Where the coils of a three-phase pump motor leave the stator, neighbouring groups belong to different phases, with 460 V between them, and must be kept apart. At each end of the core three outer groups share the circle, 120 degrees each, and fill the radii from 60.1 to 70 mm. Under them lies a second tier of coils, whose own insulation ends at a radius of 59.85 mm. Axially, counted from the ends of the slot liners, the coils' necks spread outward through the first 6 mm and the crown stands at 30.4 mm. The barrier is fitted by hand round each outer group, laced in with the coils, then varnished and baked; it stays warm in continuous running. With six in a motor, 18,000 are used a year.

Each outer group needs a barrier on three sides: under it, toward the second tier, and at both ends of its 120 degrees. One folded piece gives all three. Aramid paper stands the winding's heat, holds a crease and soaks up varnish. It is cut on a steel-rule die.

The back curls under the group at a radius of 59.85 mm. It is 27 mm wide and starts 6 mm out from the slot liners, because the coils' necks pass there. A flap at each end folds outward to 70 mm, the full height of the coils. The flaps are 33 mm long, so they reach down to the liners.

At 0.25 mm the paper follows the curve by hand. Neighbouring flaps lie against each other, so 0.5 mm separates the phases. The peak of 460 × √2 = 651 V is then 1.3 kV per millimetre, far below what the paper withstands.

The paper has to stand proud of the crown. With a back of 24 mm it would end 30 mm from the liners, 0.4 mm too low, and where the crowns of both tiers stand back to back a stray wire could reach the other phase over its edge. With 27 mm it ends 33 mm from the liners. The 2.6 mm that stand above the crown are folded down over the group, under the lacing; the model shows them still upright.

The model, in FreeCAD:

```python
"""Phase paper. A trough round a group's end: its back faces the other tier, and a flap, which reaches down to the liners' cuffs, each neighbour in its own."""

import math
import FreeCAD as App
import Part
from FreeCAD import Vector

GROUPS = 3
PAPER, PAPER_WIDE, PAPER_ARC, PAPER_FOLD = 0.25, 27, 360 / GROUPS, 0.8  # the last: the outer radius of a flap's fold
INNER_TIER = (49.4, 59.6)  # radii of the coils' ends
PAPER_R = INNER_TIER[1] + PAPER  # where the papers of the two tiers meet
OUTER_TIER = (PAPER_R + PAPER, 70)
COIL_SPREAD = 6


def polar(r, angle):
    return Vector(r * math.cos(math.radians(angle)), r * math.sin(math.radians(angle)), 0)


def ring(bore, outside, thick):
    return Part.makeCylinder(outside / 2, thick).cut(Part.makeCylinder(bore / 2, thick))


def paper_form(edge, inset):
    """A group's share of its tier, from where the tiers meet to the radius edge, or what lies inset within its back and flanks."""
    back = PAPER_R + math.copysign(inset, edge - PAPER_R)
    fold_r = PAPER_R + math.copysign(PAPER_FOLD, edge - PAPER_R)  # where the folds have their centres
    fold_angle = PAPER_ARC / 2 - math.degrees(math.asin(PAPER_FOLD / fold_r))
    centre = polar(fold_r, fold_angle)

    tip = polar(edge, PAPER_ARC / 2 - math.degrees(math.asin(inset / edge)))
    flank_end = centre + polar(PAPER_FOLD - inset, PAPER_ARC / 2 + 90)
    back_end = polar(back, fold_angle)
    middle = (flank_end - centre) + (back_end - centre)
    middle.normalize()
    fold = centre + middle * (PAPER_FOLD - inset)

    tip2, flank_end2, fold2, back_end2 = [Vector(p.x, -p.y, 0) for p in (tip, flank_end, fold, back_end)]
    curves = [
        Part.LineSegment(tip, flank_end),
        Part.Arc(flank_end, fold, back_end),
        Part.Arc(back_end, Vector(back, 0, 0), back_end2),
        Part.Arc(back_end2, fold2, flank_end2),
        Part.LineSegment(flank_end2, tip2),
        Part.Arc(tip2, Vector(edge, 0, 0), tip),
    ]
    return Part.Face(Part.Wire([c.toShape() for c in curves]))


edge = OUTER_TIER[1]

height = Vector(0, 0, COIL_SPREAD + PAPER_WIDE)  # 2.6 above the crown, drawn upright, as it is before it is folded down under the lacing
paper = paper_form(edge, 0).extrude(height).cut(paper_form(edge, PAPER).extrude(height))
paper = paper.cut(ring(2 * PAPER_R - 3 * PAPER_FOLD, 2 * PAPER_R + 3 * PAPER_FOLD, COIL_SPREAD))  # the coils' necks pass under the back

result = paper
Part.show(result)
```
